- Sets the gap between the two side plates of a drone's leg, just above the foot.
- The plates are 2 mm thick and lean slightly together. At this point they are 20.7 mm apart.
- An M3 screw passes through both plates and this part, and pulls with about 500 N.
- The foot is 24 mm in diameter and its centre is 19 mm from the screw, so anything over 14 mm across would touch it.
- Together with the foot's own screw, it stops the plates from turning against each other.
- Landing shocks, dust and damp grass.
- 900 a year.

The screw's 500 N must stay in the joint through repeated landings, so I choose metal over a plastic sleeve, which would creep and let the screw loosen. Aluminium 6061 is light and takes anodising.

The part is a plain sleeve, 6 mm outside with a 3.2 mm bore. That leaves 20 mm² of metal, so the screw presses it to 25 MPa, far below yield. It also stays well clear of the foot.

It is 20.6 mm long, 0.1 mm under the gap, so the plates close firmly on its ends. Drilling and parting from bar makes it in one chucking, and tumbling takes off the burrs.

The part in build123d (millimetres):

```python
"""Leg spacer."""

from build123d import *

M3_CLEAR = 3.2
SPACER_D = 6
LEG_SPACER_L = 20.6
ON_FLOOR = (Align.CENTER, Align.CENTER, Align.MIN)


def rod(d, z0, z1, at=((0, 0),), mode=Mode.ADD):
    """Upright cylinders in the open part."""
    with Locations(*[(x, y, min(z0, z1)) for x, y in at]):
        Cylinder(d / 2, abs(z1 - z0), align=ON_FLOOR, mode=mode)


def bore(d, z0, z1, at=((0, 0),)):
    rod(d, z0, z1, at, Mode.SUBTRACT)


inside = M3_CLEAR
outside = SPACER_D
length = LEG_SPACER_L

with BuildPart() as part:
    rod(outside, 0, length)
    bore(inside, 0, length)

result = part.part
```
